The barrel of an air-blast nozzle leads the charge from a round foot to a flat mouth that slips between tire and rim. It is made as two like halves, welded together lengthwise; you design the half. That makes 10,000 a year.

From the foot: the closed barrel stands in a socket 43.4 mm across and 10 mm deep, over a 38.1 mm bore. A rim rest, a strip 44 mm wide, is welded across one flat side at 153 mm, and the mouth has to reach at least 15 mm past it. The gap at the tire is 20 mm. The mouth must pass at least 5.5 cm².

Reckon with 8 bar inside. The press has one punch and one die on a straight pull. The seams must weld through the whole wall from outside.

Each half is blanked, pressed over a punch and trimmed, from 2 mm S355. As a pessimistic check I put the full 8 bar on the mouth's flat side, with its edges held: 6 × 0.8 × 53² / (12 × 2²) = 280 MPa. That is too much for mild steel but within S355.

The closed barrel is 42.4 mm round for its first 55 mm, flattens over 92 mm, and runs flat for the last 28 mm. Its mouth is 16 by 55 mm outside and 12 by 51 inside, which gives 6.0 cm² and slips into the 20 mm gap. At 175 mm long it reaches 22 mm past the rest's centre line.

The girth stays at about 133 mm all along, so the metal is bent and hardly stretched, and the blank is a plain rectangle.

The half is cut 0.15 mm short of the middle. Two of them leave a 0.3 mm gap, which lets the weld reach the root. The seams run up the flats and are dressed flush, so the rim rest can sit across one.

The part in FreeCAD (millimetres):

```python
"""Barrel. One of the barrel's two like halves. Their butt seams run up the flats, and are dressed flush."""

from math import cos, pi
import FreeCAD as App
import Part
from FreeCAD import Vector

BARREL_D, BARREL_LENGTH, BARREL_ROUND, BARREL_FLAT = 42.4, 175, 55, 28
BARREL_WALL, ROOT_GAP = 2, 0.3  # the gap lets the barrel's seams weld through the whole wall
MOUTH_THICK = 16
MOUTH_WIDE = 55
MOUTH_R = 5


def rounded_rect(thick, wide, r, z):
    """A wire round a rectangle with rounded corners, centred on the Z axis at height z."""
    x, y = thick / 2 - r, wide / 2 - r
    arcs = [Part.makeCircle(r, Vector(cx, cy, z), Vector(0, 0, 1), start, start + 90)
            for cx, cy, start in ((x, y, 0), (-x, y, 90), (-x, -y, 180), (x, -y, 270))]
    edges = []
    for arc, following in zip(arcs, arcs[1:] + arcs[:1]):
        edges += [arc, Part.makeLine(arc.Vertexes[-1].Point, following.Vertexes[0].Point)]
    return Part.Wire(edges)


def barrel_form(inset, past=0):
    """The barrel's outside, or what lies inset within it: round, then flattening with the same girth; it may run past both ends."""
    taper, steps, sections = BARREL_LENGTH - BARREL_ROUND - BARREL_FLAT, 6, []
    for k in range(steps + 1):
        flat = (1 - cos(pi * k / steps)) / 2
        thick, wide, corner = (a + flat * (b - a) - 2 * inset for a, b in
                               ((BARREL_D, MOUTH_THICK), (BARREL_D, MOUTH_WIDE), (BARREL_D - 0.1, 2 * MOUTH_R)))
        sections.append(rounded_rect(thick, wide, corner / 2, BARREL_ROUND + taper * k / steps))
    round_end = Part.Face(sections[0]).extrude(Vector(0, 0, -BARREL_ROUND - past))
    flat_end = Part.Face(sections[-1]).extrude(Vector(0, 0, BARREL_FLAT + past))
    return Part.makeLoft(sections, True, False, False, 8).fuse(round_end).fuse(flat_end)


half = Part.makeBox(
    3 * BARREL_LENGTH, MOUTH_WIDE, 3 * BARREL_LENGTH,
    Vector(-1.5 * BARREL_LENGTH, ROOT_GAP / 2, -1.5 * BARREL_LENGTH),
)

barrel = barrel_form(0).cut(barrel_form(BARREL_WALL, past=1)).common(half)

result = barrel
Part.show(result)
```
